At the top of the robot's spine, this bracket holds the lift motor and the small servo that turns pipette knobs.

Datum: the lead screw's axis at the height of the spine's top; x right, y back, z up. The spine's top is 45 mm wide and runs from y 40 to 55, with M5 threads at (±14, 47.5). The lift motor is a NEMA 17, 42.3 mm square, standing shaft down on the axis; it has a 22 mm boss, 2 mm high, and M3 threads at ±15.5 mm. The servo's tail face stands upright at y -42.75 and faces back, with M2.5 threads at x ±8, z 16 and 28.

The motor stalls at 135 N. When the arm is driven down onto something, that force pushes the motor upward. The bracket sits inside a closed column at 4 to 37 °C. Plan for 150 a year.

One L of bent sheet gives both mounting faces: a flat base for spine and motor, and an upright for the servo. It is laser-cut from 3 mm stainless 304 and bent once, which needs no tooling.

The thickness comes from the lift. The motor hangs 47.5 mm in front of the spine's screws, and two 6 mm holes leave 33 mm of the 45 mm width there. At stall the stress is 135 x 47.5 / (33 x 3² / 6) = 130 MPa, against a yield of about 205 MPa. Sheet of 2 mm would reach 291 MPa and bend for good.

The 22.4 mm hole takes the motor's boss and centres it. The spine's screws have 6 mm holes, so the head can shift a little until screw and nut line up. The bend has a 3 mm inner radius, and the upright's lower holes start 8.5 mm above it, so bending does not pull them oval. The upright rises to 34 mm, past the upper servo screws.

CAD program (CadQuery, mm):

```python
"""Head bracket. The origin lies 2 behind the lead screw's axis and 479 below the spine's top."""

import cadquery as cq

CLEAR = {2.5: 2.9, 3: 3.4, 4: 4.5, 5: 5.5, 6: 6.6, 8: 9}
SPINE_W, SPINE_FRONT, SPINE_BACK, SPINE_TOP = 45, 38, 53, 479
SPINE_Y = (SPINE_FRONT + SPINE_BACK) / 2
SPINE_BOLTS = [(s * 14, SPINE_Y) for s in (1, -1)]
SCREW_Y = -2
HEAD_T = 3
MOTOR_PITCH = 2 * 15.5  # NEMA 17
SMALL_TAIL = 35.25
SMALL_HORN = 19
TWISTER_Y = -80
HUB_TOP = 482


def folded(front, back, bottom, top, t):
    """Section of bent sheet, an upright at the front and a flat to the back; the inner radius is t."""
    return (
        cq.Workplane("YZ")
        .moveTo(front, top)
        .lineTo(front, bottom + 2 * t)
        .tangentArcPoint((2 * t, -2 * t))
        .lineTo(back, bottom)
        .lineTo(back, bottom + t)
        .lineTo(front + 2 * t, bottom + t)
        .tangentArcPoint((-t, t))
        .lineTo(front + t, top)
        .close()
    )


front = TWISTER_Y + SMALL_TAIL
bracket = folded(front, SPINE_BACK + 1, SPINE_TOP, SPINE_TOP + 34, HEAD_T).extrude(SPINE_W / 2, both=True)

motor = cq.Workplane("XY", origin=(0, SCREW_Y, SPINE_TOP))
spine = cq.Workplane("XY", origin=(0, 0, SPINE_TOP))
servo = cq.Workplane("XZ", origin=(0, front, HUB_TOP + SMALL_HORN))

bracket = (
    bracket
    .cut(motor.circle(22.4 / 2).extrude(HEAD_T))
    .cut(motor.rarray(MOTOR_PITCH, MOTOR_PITCH, 2, 2).circle(CLEAR[3] / 2).extrude(HEAD_T))
    .cut(spine.pushPoints(SPINE_BOLTS).circle(6 / 2).extrude(HEAD_T))
    .cut(servo.rarray(2 * 8, 2 * 6, 2, 2).circle(3 / 2).extrude(-HEAD_T))
)

result = bracket
```
